Our switchgear cubicle has a lock for the breaker truck's control plug, and the truck works that lock as it is racked 200 mm rearward. This part provides the tab that does it.

Measure x to the right from the truck's centre, y rearward from its front cover, and z up with the rails at z 4. The lock needs a flat tab set across the direction of travel, from x 285 to 315 and z 635 to 651, with its front face at y 2.

The only thing to build on is the truck's top shield, an upright steel sheet 2 mm thick. Its front face is at y 74, and it reaches from z 493 to 637. Its top edge is folded rearward round an outside radius of 4 mm, so the front face is flat only up to z 633. The truck's roof lies at z 493 in front of the shield.

The push is along y. We have no figure for the lock's force yet, so make the part stiff in that direction. It is used indoors, and 1,500 are needed a year.

The tab has to stand 70 mm ahead of the sheet that carries it, and is pushed along that same line. I therefore set a web edge-on to the shield, so that the push runs parallel to the web's own plane, where even thin sheet is stiff. It lands beside the web, though, and that sets the sheet's thickness, as shown below.

Web and tab are one piece of 4 mm S235 steel, laser-cut and folded once. The web reaches from y 74 forward to y 10, where the ear's bend begins. Its rear edge is 136 mm high and meets the shield over the lower 132 mm, where it is welded; above that the shield's top edge curves away. Its lower edge stays 8 mm above the roof, and the lower front corner is cut away at a slant.

Above the shield's top edge only a neck 16 mm wide goes on, up to z 651. From it the ear, 30 mm wide and 16 mm high, is folded to the right across the direction of travel, with its front face at y 2. The bend's outside radius is 8 mm, so that face is flat only from x 293 to 315, not from x 285 as asked; it must still be checked that the lock bears on the flat.

The ear's middle is 13 mm to the right of the web's own middle, so a push there bends the ear flatwise and twists the neck. Sheet of 2 mm is too soft for that: the arm is then 14 mm, and 100 N makes 1400 N mm, which is 131 MPa in a section of 16 x 2 mm, while DC01 can yield from 140 MPa. I therefore chose 4 mm S235, which is eight times as stiff flatwise. In it 100 N makes 1300 N mm, or 30 MPa in the ear's section of 16 x 4 mm, and ear and neck bear about 700 N at the ear's middle before they yield. The lock's force must still be checked against this.

The part is powder-coated together with the shield, after welding.

The part in CadQuery (millimetres):

```python
"""Lock plate. Its ear works the cubicle's lock for the control plug.

The origin lies at x 285, y 0, z 493 of the truck; the axes run the same way."""

import cadquery as cq

CASE_TOP = 493
SHIELD_HALF, SHIELD_TOP, SHIELD_Y = 319, 637, 74
LOCK_PLATE_X, LOCK_PLATE_T = 285, 4  # S235: the push bends the ear flatwise
NECK_W = 16  # the push twists the neck

h = SHIELD_TOP - CASE_TOP
t = LOCK_PLATE_T
ear_end = SHIELD_HALF - LOCK_PLATE_X - 4
front = 2 + 2 * t  # the web's front edge, where the ear's bend begins

plate = (
    cq.Workplane("YZ")
    .polyline([(SHIELD_Y, 8), (SHIELD_Y, h), (front + NECK_W, h), (front + NECK_W, h + 14), (front, h + 14), (front, 30), (30, 8)])
    .close()
    .extrude(t)
)

# The section of bent sheet; the inside radius is one thickness.
ear = (
    cq.Workplane("XY", origin=(0, 0, h - 2))
    .moveTo(0, front + 2)
    .lineTo(0, front)
    .tangentArcPoint((2 * t, 2), relative=False)
    .lineTo(ear_end, 2)
    .lineTo(ear_end, 2 + t)
    .lineTo(2 * t, 2 + t)
    .tangentArcPoint((t, front), relative=False)
    .lineTo(t, front + 2)
    .close()
    .extrude(16)
)

result = plate.union(ear)
```
